The lid of a liquid tank hangs on a flat steel bow, and this part lets the bow's end swing through 128 degrees on an M10 bolt. The bolt crosses two lugs that stand 35 mm apart, and the bow is 34 mm wide and lies on top of the part. With the lid clamped, the hinge is pulled by about 250 N; it is opened by hand several times a day, gets wet with treatment liquid, and ten a year are enough.

A plain tube is all that the hinge needs. It is cut from 20 mm bright 304 bar, faced, drilled and welded under the bow, with no bush: 250 N on 10 x 34 mm is 0.7 N/mm², and the motion is slow.

The 10.3 mm bore turns freely on the bolt, and still does after a little weld distortion. The length of 34 mm matches the bow and leaves 0.5 mm to each lug.

The 20 mm diameter gives a wall of nearly 5 mm, thick enough to weld along without burning into the bore. The outer edges are chamfered by 0.5 mm, so they do not scrape the lugs.

CAD program (CadQuery, mm):

```python
"""Hinge barrel."""

import cadquery as cq

BOW_W = 34
BARREL_D = 20
BARREL_BORE = 10.3

barrel = (
    cq.Workplane("XY")
    .workplane(offset=-BOW_W / 2)
    .circle(BARREL_D / 2)
    .extrude(BOW_W)
    .faces("<Z or >Z")
    .edges()
    .chamfer(0.5)
    .cut(cq.Workplane("XY").circle(BARREL_BORE / 2).extrude(BOW_W, both=True))
)

result = barrel
```
